- Front console of a seated workstation: carries the buttons and bears a person leaning with 200 N.
- Datum: the table's top front edge, at mid-width. The table is 650 mm wide, with M4 threads 9 mm behind the edge at x = ±80 and ±240.
- End plates close both ends, 647 mm apart, and rest on the frame's posts.
- Start buttons at x = ±200 and a stop button between them, centred 55 mm forward and 12 below, facing the operator and upward. Each fits a 22.3 mm hole, has a 29 mm ring, and reaches 34 mm behind the panel.
- A reset button, same hole, where a resting hand won't press it.
- A front cover (the apron), its back face 112 mm forward and its top edge 16 below, is fixed by five M5 screws at 140 mm pitch, 36 below.
- Earth connection, by a pressed M4 stud; the front cover is earthed through its five screws.
- Make 20 a year.

A single folded sheet, 1.52 mm DC01, forms table flange, top, button face, shelf and front lip. The bends run the full width and stiffen it, so no inner frame is needed.

The button face leans 38 degrees from upright. Over its 41 mm drop it is 41 / cos 38° = 52 mm long, enough for the 29 mm rings between the bends, and the buttons meet the operator's palms.

The reset hole is in the shelf below, 85 mm forward, where the front cover can screen it.

A 200 N lean at the front should not hang on the table flange alone: it would flex the thin sheet and pull each M4 screw with 200 x 112 / 9 / 4 = 620 N. The ends are therefore left open for end plates to be welded in, and these pass the load to the posts.

The front lip has five holes for pressed M5 nuts, so the cover comes off from outside. The ledge is powder-coated after welding, with the shelf's underside masked round the earth stud and the lip's front masked round the five nuts: paint there would insulate the earth lug and the cover.

The model, in FreeCAD:

```python
"""Ledge."""

import math
import FreeCAD as App
import Part
from FreeCAD import Vector

UP = Vector(0, 0, 1)
DOWN = Vector(0, 0, -1)
BACK = Vector(0, 1, 0)
CLEAR = {3: 3.4, 4: 4.5, 5: 5.5, 6: 6.6, 8: 9}
CLINCH_HOLE = {3: 4.2, 4: 5.4, 5: 6.4}
SHEET = 1.52
BEND_R = 1.5
WIDTH = 650
FRAME_HI = 770
TABLE_T = 16
TABLE = FRAME_HI + TABLE_T
LEDGE_TOP, APRON_SCREW_Z, BUTTON_Z = (z - TABLE for z in (800, 750, 774))
APRON_SCREWS, BUTTON_X = [140 * k for k in range(-2, 3)], 200
BUTTON_HOLE, LEDGE_LEAN = 22.3, 38
LEDGE_BROW, LEDGE_SHELF, LEDGE_FRONT = -35, -27, -112
RESET_AT = (70, -85, LEDGE_SHELF)  # on the shelf behind the apron
LEDGE_SCREW_Y, LEDGE_SCREWS = 9, (-240, -80, 80, 240)
LEDGE_TOE = LEDGE_BROW - (LEDGE_TOP - LEDGE_SHELF) * math.tan(math.radians(LEDGE_LEAN))
BUTTON_Y = LEDGE_BROW - (LEDGE_TOP - BUTTON_Z) * math.tan(math.radians(LEDGE_LEAN))
BUTTON_WAY = Vector(0, -math.cos(math.radians(LEDGE_LEAN)), math.sin(math.radians(LEDGE_LEAN)))
HOOD_X = WIDTH / 2 - SHEET
LEDGE_STUD = (-110, -79)


def drill(shape, spots, way, d, depth):
    return shape.cut([Part.makeCylinder(d / 2, depth, Vector(*spot), way) for spot in spots])


def prism(x, corners, height):
    """A raised outline; a third number at a corner rounds it."""
    points = [Vector(x, c[0], c[1]) for c in corners]
    arcs, ends = [], []
    for i, (c, p) in enumerate(zip(corners, points)):
        if len(c) < 3:
            arcs.append(None)
            ends.append((p, p))
            continue
        r = c[2]
        to_last = (points[i - 1] - p).normalize()
        to_next = (points[(i + 1) % len(points)] - p).normalize()
        half = to_last.getAngle(to_next) / 2
        start = p + to_last * (r / math.tan(half))
        end = p + to_next * (r / math.tan(half))
        middle = p + (to_last + to_next).normalize() * (r / math.sin(half) - r)
        arcs.append(Part.Arc(start, middle, end).toShape())
        ends.append((start, end))
    edges = []
    for i, arc in enumerate(arcs):
        if arc:
            edges.append(arc)
        edges.append(Part.LineSegment(ends[i][1], ends[(i + 1) % len(ends)][0]).toShape())
    return Part.Face(Part.Wire(edges)).extrude(Vector(height, 0, 0))


def bent(x, corners, length, t=SHEET, r=BEND_R):
    """Sheet that lies to the left of a line of corners, with a bend of the given inside radius at each."""
    line = [Vector(u, v, 0) for u, v in corners]
    lefts = [Vector(a.y - b.y, b.x - a.x, 0).normalize() for a, b in zip(line, line[1:])]
    first, last = line[0] + lefts[0] * t, line[-1] + lefts[-1] * t
    near, far = [corners[0]], [(first.x, first.y)]
    for corner, before, after in zip(line[1:], lefts, lefts[1:]):
        outside = before.cross(after).z > 0
        across = corner + (before + after) * (t / (1 + before.dot(after)))
        near.append((corner.x, corner.y, r + t * outside))
        far.append((across.x, across.y, r + t * (not outside)))
    return prism(x, [*near, corners[-1], (last.x, last.y), *far[::-1]], length)


section = [(18, SHEET), (-3, SHEET), (-3, LEDGE_TOP), (LEDGE_BROW, LEDGE_TOP), (LEDGE_TOE, LEDGE_SHELF), (LEDGE_FRONT, LEDGE_SHELF), (LEDGE_FRONT, APRON_SCREW_Z - 10)]
ledge = bent(-HOOD_X, section, 2 * HOOD_X)
ledge = drill(ledge, [(x, LEDGE_SCREW_Y, 0) for x in LEDGE_SCREWS], UP, CLEAR[4], SHEET)
ledge = drill(ledge, [(x, LEDGE_FRONT, APRON_SCREW_Z) for x in APRON_SCREWS], BACK, CLINCH_HOLE[5], SHEET)
ledge = drill(ledge, [(*LEDGE_STUD, LEDGE_SHELF)], DOWN, 4, SHEET)
ledge = drill(ledge, [(x, BUTTON_Y, BUTTON_Z) for x in (-BUTTON_X, 0, BUTTON_X)], BUTTON_WAY * -1, BUTTON_HOLE, SHEET)  # IEC 60947-5-1, 22 mm
ledge = drill(ledge, [RESET_AT], DOWN, BUTTON_HOLE, SHEET)

result = ledge
Part.show(result)
```
